- Job: the front of a small robot's torso, from the waist to the shoulders, around a display and a stop button.
- Datum: desk level under the neck's axis; x right, y forward, z up, in mm.
- Display: picture 27.6 square, centred 4.4 behind (0,73.5,153.5) and facing 25° upward. Its 37 x 52 frame is centred 2.75 lower and begins 3 behind that point. The carrying structure's seat for it, as wide and long as the frame, reaches from 7.2 to 14.2 behind the point.
- Stop button: a 17 disc centred at x = 0, z = 106, its top at y = 85.6. It moves 3 inward, facing 5° downward. A fingertip must work it, a palm must not.
- Carrying structure: 2.8 under the body's common surface, with M2 threads in bosses 2.5 under it at about (0,79,86.5), (±44.5,63,161.5) and (±56,13,205).
- Seams: the belly cover's edge at z = 79.5 in the middle, the back cover's at y = 4.7 on the shoulders.
- Indoor use; two needed a year.

The display needs a flat face and the button a recess, but the chest is curved. A raised band, 41 mm wide with bevelled sides, solves both: it covers the 37 mm frame and has a flat tilted by 25° for the picture.

The window is 28 mm square with a 0.6 mm bevel. The wall in front of the frame is 2 mm, thinning to 1.2 mm at the lower end where the band's face curves away, and leaves 1 mm free. Behind it, the band is hollowed 0.6 mm wider than the frame on each side.

The button's hole is 18 mm, a gap of 0.5 mm all round. Its face stands 0.6 mm above the disc's top, so a flat palm should bridge it, and a 1 mm round rim leads a fingertip in.

Beside the band the wall is 2 mm, and up to 3.4 mm at a raised crease along the collarbones. Five pads reach down to the bosses, with the screw heads in counterbores. It is white PLA, printed upright with the supports on the hidden side.

The part in CadQuery (millimetres):

```python
"""Chest cover."""

import math
import cadquery as cq

WALL = 2
HEAD_SEAT = 1.2  # floor of the screw heads' counterbores
BOSS_SEAT = 2.5  # where a cover's pad meets the structure's boss
PAD_D = 5.6
CLEARANCE = {2: 2.4, 2.5: 2.9, 3: 3.4}
COUNTERBORE = {2: 4.3, 3: 6.2}
PLAY = 0.3  # a side, round what is pushed into a printed pocket
TORSO_ROWS = [
    (-14, 53, 44, 3.8, -8, 52.5, -39, 47, -42, 41, -47, -52),
    (2, 61, 53, 3.6, -8, 60.5, -37, 53.5, -41, 47, -48, -54),
    (18, 69, 61, 3.4, -8, 68.5, -32, 57, -39.5, 49, -49.5, -56),
    (34, 77, 66, 3.1, -8, 76.5, -27.5, 60, -38, 51, -51, -58),
    (50, 84, 70, 2.8, -7, 84, -25, 62.5, -37.5, 53.5, -52.5, -60),
    (64, 86.5, 74, 2.9, -5, 86.5, -24.5, 64.5, -37, 55.5, -53.5, -61),
    (80, 85.5, 78, 3, 1, 85, -25.5, 66, -36.5, 57.5, -54, -62),
    (98, 84, 80.5, 3.3, 9, 83, -27, 67.5, -36, 59, -54, -62),
    (118, 83.5, 79.5, 3.3, 13, 82, -28, 68.5, -35, 59.5, -54, -62),
    (140, 83, 75.5, 3.3, 13, 81, -27, 70.5, -34, 59, -54, -61.5),
    (160, 81.5, 67, 3.1, 11, 78.5, -24, 71.5, -32, 58.5, -53, -60),
    (176, 78.5, 58, 2.7, 8, 76, -19, 70, -32, 58, -51, -57.5),
    (189, 73.5, 47, 2.3, 5, 70.5, -16, 65, -32, 55, -48.5, -54.5),
    (201, 60.5, 36.5, 1.8, 2, 57.5, -16, 54, -32, 48, -45.5, -51),
    (211, 50, 26.5, 1.9, -1, 48, -17, 46.5, -32, 42, -43.5, -48),
    (220, 42.5, 16.5, 2.3, -6, 41.5, -20, 40.5, -32, 36.5, -41.5, -45),
    (227, 36.5, 8, 2.7, -11, 36, -22, 35, -31, 31, -39.5, -42.5)]
CREASES = {1: 5, 2: 2, 3: 3}  # how softly the panel's edge, the bevel's foot and the flange's corner turn
CHEST_LINE = [(0, 79, 82), (14, 79, 82), (25, 79, 84), (33, 79, 93), (39, 78, 109), (43.5, 75, 130), (45, 71, 146), (48.5, 64, 158), (55, 56, 166), (61, 45, 174),
              (68, 28, 183), (73.5, 10, 188), (75.5, -3, 191, 2), (60, -3, 202), (44, -3, 218.5, 2), (42, 7, 217.5), (39.5, 16, 211.5), (34, 25, 206), (24, 32.5, 202), (11, 36.5, 200), (0, 37.5, 199.5)]
CHEST_SCREWS = [(0, 79, 86.5), (44.5, 63, 161.5), (56, 13, 205)]
SHOULDER_SEAM_Y, SHOULDER_SEAM = 5, 0.6
DISPLAY_AT, DISPLAY_TILT = (0, 73.5, 153.5), 25
BAND_WIDTH, BAND_BEVEL, BAND_DEPTH = 41, 6, 10
BAND_FLAT, BAND_R, BAND_EDGE = 56, 25, 2
BAND_TOP = [(28, 206.5), (51.5, 190.5)]  # (y, z) above and below the display's flat
BAND_LOW = [(86.5, 106), (79, 76)]
WINDOW, WINDOW_BEVEL = 28, 0.6
DISC_Z = 106
DISC_D = 18
DISC_LIP = 1  # the recess has a round rim, which leads a fingertip in
COLLARBONE = dict(z=176, height=1.4, below=17, above=9)  # the crease across the chest
BEZEL = dict(width=37, length=52)
PICTURE_OFFSET = 2.75


def faired(rows, steps):
    """More rows between the given ones, on a smooth curve through them."""
    poles = list(rows)
    for _ in range(20):
        for i in range(1, len(rows) - 1):
            poles[i] = [(6 * v - a - b) / 4 for v, a, b in zip(rows[i], poles[i - 1], poles[i + 1])]
    return [[(1 - t) * a + t * b + t * (1 - t) * ((2 - t) * (p - a) + (1 + t) * (q - b)) for a, b, p, q in zip(rows[i], rows[i + 1], poles[i], poles[i + 1])]
            for i in range(len(rows) - 1) for t in (k / steps for k in range(steps))] + [rows[-1]]


def quadrant(z, half, end, fullness, mid, count):
    """Points of a quarter section, from the widest line round to the centre plane."""
    swell = 3 / (2 + math.cos(math.pi / 2 / count))
    turns = [(math.cos(k * math.pi / 2 / count), math.sin(k * math.pi / 2 / count)) for k in range(count + 1)]
    return [(half * c * r, mid + (end - mid) * s * r, z) for c, s in turns for r in [swell * (abs(c) ** fullness + s ** fullness) ** (-1 / fullness)]]


def both_sides(half):
    """A closed ring from its right half, which starts and ends on the centre plane."""
    return [*half, *((-x, *rest) for x, *rest in half[-2:0:-1])]


def closed_curve(points, corners):
    """A smooth closed curve along the points, which turns tightly at the corners {index: rounding}."""
    poles = []
    for i, p in enumerate(points):
        before, after = (p + (q - p) * min(corners.get(i, 0) / (q - p).Length, 0.35) for q in (points[i - 1], points[(i + 1) % len(points)]))
        poles += [before, p, after] if i in corners else [p]
    count = len(poles)
    # the knots of the uniform cubic B-spline with these poles
    knots = [(poles[i] + poles[(i + 1) % count] * 4 + poles[(i + 2) % count]) * (1 / 6) for i in range(count)]
    tangents = [(poles[2] - poles[0]) * 0.5] + [None] * (count - 1)
    edge = cq.Edge.makeSpline(knots, tangents=tangents, periodic=True, parameters=[float(k) for k in range(count + 1)], scale=False)
    return cq.Wire.assembleEdges([edge])


def lofted(rings, depth, corners):
    """The solid through the rings of points, its surface moved inward by depth (a size, or a function of the point)."""
    sections = []
    for k, ring in enumerate(rings):
        below, above, moved = rings[max(k - 1, 0)], rings[min(k + 1, len(rings) - 1)], []
        for i, p in enumerate(ring):
            along = (p - ring[i - 1]).normalized() + (ring[(i + 1) % len(ring)] - p).normalized()
            inward = (depth(p) if callable(depth) else depth) * 2 / along.Length
            moved.append(p - along.cross(above[i] - below[i]).normalized() * inward)
        if k in (0, len(rings) - 1):
            level = sum(p.z for p in moved) / len(moved)
            moved = [cq.Vector(p.x, p.y, level) for p in moved]
        sections.append(closed_curve(moved, corners))
    return cq.Solid.makeLoft(sections)


def torso_skin(depth=0):
    rings = []
    for z, half, front, fullness, mid, x3, y3, x2, y2, x1, y1, back in faired(TORSO_ROWS, 2):
        rear = [(0, back, z), (x1 / 2, back + (y1 - back) / 5, z), (x1, y1, z), (x2, y2, z), (x3, y3, z)]
        rings.append([cq.Vector(*p) for p in both_sides(rear + quadrant(z, half, front, fullness, mid, 7))])
    return lofted(rings, depth, {i: r for k, r in CREASES.items() for i in (k + 1, len(rings[0]) - k - 1)})


def chest_relief(p):
    """How far the chest lies under the plain skin: it rises to a crease at the collarbones."""
    rise = p.z - COLLARBONE["z"]
    return -COLLARBONE["height"] * max(1 - abs(rise) / COLLARBONE["above" if rise > 0 else "below"], 0)


def wedge(line, apex, axis, near=30, reach=170):
    """All that lies within a cover's outline as seen from a point inside the body, so that the cover's edge stands square to its skin."""
    apex, axis, points = cq.Vector(*apex), cq.Vector(*axis).normalized(), [cq.Vector(*p[:3]) for p in line]

    def leg(i, j):
        j %= len(line)
        own, other = (min(line[k][3] / (points[j] - points[i]).Length, 0.5) if len(line[k]) > 3 else None for k in (i, j))
        return points[i] + (points[j] - points[i]) * (own or 1 - (other or 0.5))

    def turn(start, corner, end, distance, steps=8):
        """The rounded corner, cast from the apex onto the plane at the distance."""
        def cast(p):
            return apex + (p - apex) * (distance / (p - apex).dot(axis))

        a, b, c = ((p - apex).dot(axis) for p in (start, corner, end))
        times = [k / steps for k in range(steps + 1)]
        curve = [cast(start * (1 - t) ** 2 + corner * (2 * t * (1 - t)) + end * t ** 2) for t in times]
        tangents = [(cast(corner) - cast(start)) * (2 * b / a), (cast(end) - cast(corner)) * (2 * b / c)]
        return cq.Edge.makeSpline(curve, tangents=tangents, parameters=times, scale=False)

    def outline(distance):
        return cq.Wire.assembleEdges([turn(leg(i, i - 1), p, leg(i, i + 1), distance) for i, p in enumerate(points)])

    return cq.Solid.makeLoft([outline(near), outline(reach)], True)


def seat(skin, point):
    """The place on the skin nearest to the point, with z outward."""
    def gap(face, p):
        return face.distance(cq.Vertex.makeVertex(p.x, p.y, p.z))

    point = cq.Vector(*point)
    face = min(skin.Faces(), key=lambda f: gap(f, point))
    normal, depth = face.normalAt(point), gap(face, point)
    at = min((point + normal * depth, point - normal * depth), key=lambda p: gap(face, p))
    return cq.Plane(origin=at, normal=normal)


def seats(skin, points, sides=(1, -1)):
    return [seat(skin, (side * x, y, z)) for x, y, z in points for side in (sides if x else (1,))]


def forward(at, tilt):
    """A plane on which y is up and z points out of the chest."""
    tilt = math.radians(tilt)
    return cq.Plane(origin=at, xDir=(-1, 0, 0), normal=(0, math.cos(tilt), math.sin(tilt)))


CHEST_WINDOW = forward(DISPLAY_AT, DISPLAY_TILT)
DISPLAY = forward(CHEST_WINDOW.toWorldCoords((0, -PICTURE_OFFSET, 0)), DISPLAY_TILT)
DISC = forward((0, 86.2, DISC_Z), -5)


def screw_seats(cover, places):
    """In a cover: a pad behind, a clearance hole and a counterbore for each M2 screw."""
    for place in places:
        back = cq.Workplane(place).workplane(offset=-BOSS_SEAT)
        cover = cover.union(back.circle(PAD_D / 2).extrude(BOSS_SEAT - HEAD_SEAT))
        cover = cover.cut(back.circle(CLEARANCE[2] / 2).extrude(6, both=True))
        cover = cover.cut(cq.Workplane(place).workplane(offset=-HEAD_SEAT).circle(COUNTERBORE[2] / 2).extrude(8))
    return cover


def on_lip(edge):
    """Whether the edge belongs to the outer rim of the disc's recess."""
    points = [DISC.toLocalCoords(edge.positionAt(t)) for t in (0, 0.5, 1)]
    return all(abs(math.hypot(p.x, p.y) - DISC_D / 2) < 0.01 and p.z > -2 for p in points)


def band_profile(x, drop):
    """Side view of the chest's raised band, lowered by drop."""
    flat = [CHEST_WINDOW.toWorldCoords((0, along, 0)) for along in (BAND_FLAT / 2, -BAND_FLAT / 2)]
    line = [*BAND_TOP, *((p.y, p.z) for p in flat), *BAND_LOW]
    points = [(10, 200), (10, 76), *((y - drop, z - drop * (z - 110) / 110) for y, z in line[::-1])]
    profile = cq.Wire.makePolygon([cq.Vector(x, y, z) for y, z in points], close=True)
    return profile.fillet2D(BAND_R, [v for v in profile.Vertices() if 90 < v.Z < 195])


apex, axis = (0, -10, 135), (0, 1, 0.6)
band = cq.Workplane(obj=cq.Solid.makeLoft([band_profile(x, drop) for x, drop in
                    ((-BAND_WIDTH / 2 - BAND_BEVEL, BAND_DEPTH), (-BAND_WIDTH / 2, 0), (BAND_WIDTH / 2, 0), (BAND_WIDTH / 2 + BAND_BEVEL, BAND_DEPTH))], True)).clean()
band = (
    band.edges()
    .filter(lambda e: all(abs(abs(v.X) - BAND_WIDTH / 2) < 0.01 and v.Y > 20 for v in e.Vertices()))
    .fillet(BAND_EDGE)
)

in_front = cq.Workplane("ZX", origin=(0, SHOULDER_SEAM_Y + SHOULDER_SEAM / 2, 0)).rect(800, 400).extrude(200)
cover = (
    cq.Workplane(obj=torso_skin(chest_relief))
    .union(band)
    .intersect(cq.Workplane(obj=wedge(both_sides(CHEST_LINE), apex, axis)))
    .cut(cq.Workplane(obj=torso_skin(WALL)))
    .intersect(in_front)
)

# room for the bezel
cover = cover.cut(
    cq.Workplane(DISPLAY).workplane(offset=-WALL)
    .rect(BEZEL["width"] + 4 * PLAY, BEZEL["length"] + 4 * PLAY).extrude(-15)
)

window = cq.Workplane(CHEST_WINDOW).workplane(offset=-WINDOW_BEVEL)
bevel = (
    window.rect(WINDOW, WINDOW)
    .workplane(offset=2 * WINDOW_BEVEL).rect(WINDOW + 4 * WINDOW_BEVEL, WINDOW + 4 * WINDOW_BEVEL)
    .loft()
)
cover = cover.cut(bevel).cut(window.rect(WINDOW, WINDOW).extrude(-WALL))

cover = cover.cut(cq.Workplane(DISC).workplane(offset=-12).circle(DISC_D / 2).extrude(24))
cover = cover.edges().filter(on_lip).fillet(DISC_LIP)

result = screw_seats(cover, seats(torso_skin(), CHEST_SCREWS))
```
